- Carriage plate of a mower's height adjustment: the blade motor's column hangs from it, a lift motor stands on it.
- Datum: x from the rear axle, y from the middle, z = 0 at the column's top.
- Column: at (-283, 0), bore 34 for a cable plug; four M4 threads at radius 24.5, at 45°.
- Two 10 mm guide rods, M5 in their tops: (-232, ±22). They need sideways play until tightened.
- Lift motor: 6 mm shaft at (-198, 0), M3 threads at x -189 and -222, y ±9. Its nut's screws, at (-198, ±21), are reached from above.
- Leads, with plugs: (-252, 22). Magnet facing down at (-255, -27, -24).
- Hood: inside x -346.5 to -162.5, y ±63.5, corners cut off by 17.5 x 16.6 in front and 14.5 x 14.5 behind, sponge strip between; its 3.5 mm screws seat at z 25, (-298, ±33) and (-200, ±33).
- Bellows cuff: inside 149 x 79, 3 deep, from x -322.5 to -173.5; corner radii 37.5 in front, 10.5 behind.
- 200 N down on the hood. 3,000 a year.

The column hangs 85 mm from the screw that carries it, so a press on the hood bends this plate. I mould it in glass-filled nylon, 3 mm thick, with two ribs 12 mm high running lengthwise at y ±36, past both column and screw.

The edge stays 2.2 mm inside the hood, which squeezes the 3 mm strip. A lip 3 mm deep below the plate carries the bellows' cuff.

The rods must find their own line in their bushes. Each top stands in a 10.6 mm socket under a 5.5 mm hole, which leaves it 0.25 mm of play all round, and is tightened once the carriage slides freely. Two 7 mm holes let a driver through to the nut's screws, so the carriage can be released even with a dead lift motor.

Bosses rise to the hood's seats at z 25, and a post reaches down to hold the magnet. The plugs pass through a 34 mm and a 17 mm hole. A small pad under the rear edge takes the mould's gate, below the strip.

CAD program (CadQuery, mm):

```python
"""Hood floor. The carriage: column and guide rods hang from it, and the lift motor stands on it. It goes in with the nut already wound on its screw; rods and nut have play in their holes,
and are screwed tight from above once it slides freely. With those four screws out, and the blade motor off the column's foot, it lifts off, whether the lift motor runs or not.
Here z is measured from the ground: the column's top is at z = 311."""

import math
import cadquery as cq

SIDES = (-1, 1)  # left, right


def pairs(*spots):
    """Each (x, y) on both sides."""
    return [(x, side * y) for x, y in spots for side in SIDES]


BLADE_X = -283
WALL, THIN = 3, 2.5
DRAFT, RIB_DRAFT = 1.5, 0.6
PILOT = {3.5: 2.8}  # cored holes for thread-forming screws
CLEAR = {3: 3.4, 4: 4.5, 5: 5.5}
GASKET = 2.2
NECK_X, NECK_Y = (-328, -168), 45
NECK_R = (43, 16)  # front, rear
NECK_SEAT = 5.5
NECK_LIP = 3
HOOD_Z, GATE_PAD = 311, 1.6
HOOD_HALF = [(-349, 48), (-330, 66), (-176, 66), (-160, 50)]
HOOD_PLAN = [(x, -y) for x, y in HOOD_HALF] + HOOD_HALF[::-1]
HOOD_R = 8
HOOD_SCREWS = pairs((-298, 33), (-200, 33))
HOOD_SEAT = 336
COLUMN_BORE = 34
HEAD_SCREWS_R = 24.5
GUIDE_RODS = pairs((-232, 22))
ROD_D = 10
SCREW_X = -198
NUT_SCREWS, NUT_ACCESS = pairs((0, 21)), 7
LIFT_LEAD, LIFT_HOLE = (-252, 22), 17  # where the leads rise to the hood; it passes their plugs
HOME_SENSOR, HOME_FINGER = (-255, -27), 287
WORM_HOLES = [(-9, -9), (-9, 9), (24, -9), (24, 9)]
WORM_SHAFT = 6


def neck(inset):
    """The neck's plan about its own middle, moved in by inset."""
    front, rear = NECK_R
    return (
        cq.Sketch()
        .rect(NECK_X[1] - NECK_X[0] - 2 * inset, 2 * (NECK_Y - inset))
        .vertices("<X")
        .fillet(front - inset)
        .reset()
        .vertices(">X")
        .fillet(rear - inset)
        .reset()
    )


def posts(d, spots, z0, z1, draft):
    """Round, d across at z0, and growing by the draft toward z1."""
    height = abs(z1 - z0)
    post = cq.Solid.makeCone(
        d / 2,
        d / 2 + height * math.tan(math.radians(draft)),
        height,
        cq.Vector(0, 0, z0),
        cq.Vector(0, 0, math.copysign(1, z1 - z0)),
    )
    return cq.Workplane("XY").pushPoints(spots).eachpoint(lambda loc: post.moved(loc))


top, tail = HOOD_Z + WALL, HOOD_PLAN[3][0] - THIN - GASKET

floor = (
    cq.Workplane("XY", origin=(0, 0, HOOD_Z))
    .polyline(HOOD_PLAN)
    .close()
    .offset2D(-HOOD_R)
    .offset2D(HOOD_R - THIN - GASKET)
    .extrude(WALL, taper=DRAFT)
)

neck_plane = cq.Workplane("XY", origin=(sum(NECK_X) / 2, 0, HOOD_Z))
lip = neck_plane.placeSketch(neck(NECK_SEAT)).extrude(-NECK_LIP, taper=1)
lip = lip.cut(
    cq.Workplane("XY", origin=(sum(NECK_X) / 2, 0, HOOD_Z))
    .placeSketch(neck(NECK_SEAT + 2.2))
    .extrude(-NECK_LIP)
)

ribs = (
    cq.Workplane("XY", origin=(0, 0, top))
    .pushPoints([(-247, -36), (-247, 36)])
    .rect(150, 2.4)
    .extrude(12, taper=1)
)

# takes the gate, below the gasket
gate_pad = (
    cq.Workplane("XY", origin=(tail - THIN / 2, 0, HOOD_Z))
    .rect(THIN, 12)
    .extrude(-GATE_PAD, taper=DRAFT)
)

floor = (
    floor.union(lip)
    .union(ribs)
    .union(gate_pad)
    .union(posts(8, HOOD_SCREWS, HOOD_SEAT, top, RIB_DRAFT))
    .union(posts(8, [HOME_SENSOR], HOME_FINGER, HOOD_Z, 1))
    .union(posts(ROD_D + 5, GUIDE_RODS, HOOD_Z - 3, HOOD_Z, 1))
    .cut(posts(PILOT[3.5], HOOD_SCREWS, HOOD_SEAT, top, -RIB_DRAFT))
    .cut(posts(4, [HOME_SENSOR], HOME_FINGER + 2, top, 1))
    .cut(
        cq.Workplane("XY", origin=(0, 0, HOOD_Z))
        .pushPoints(GUIDE_RODS)
        .circle((ROD_D + 0.6) / 2)
        .extrude(-3)
    )
)

floor = (
    floor.copyWorkplane(cq.Workplane("XY", origin=(0, 0, top)))
    .pushPoints(GUIDE_RODS)
    .hole(CLEAR[5])
    .pushPoints([LIFT_LEAD])
    .hole(LIFT_HOLE)
    # column
    .center(BLADE_X, 0)
    .hole(COLUMN_BORE)
    .polarArray(HEAD_SCREWS_R, 45, 360, 4)
    .hole(CLEAR[4])
    # lift motor and nut
    .center(SCREW_X - BLADE_X, 0)
    .hole(WORM_SHAFT + 1)
    .pushPoints([(-u, v) for u, v in WORM_HOLES])
    .hole(CLEAR[3])
    .pushPoints(NUT_SCREWS)
    .hole(NUT_ACCESS)
)

result = floor
```
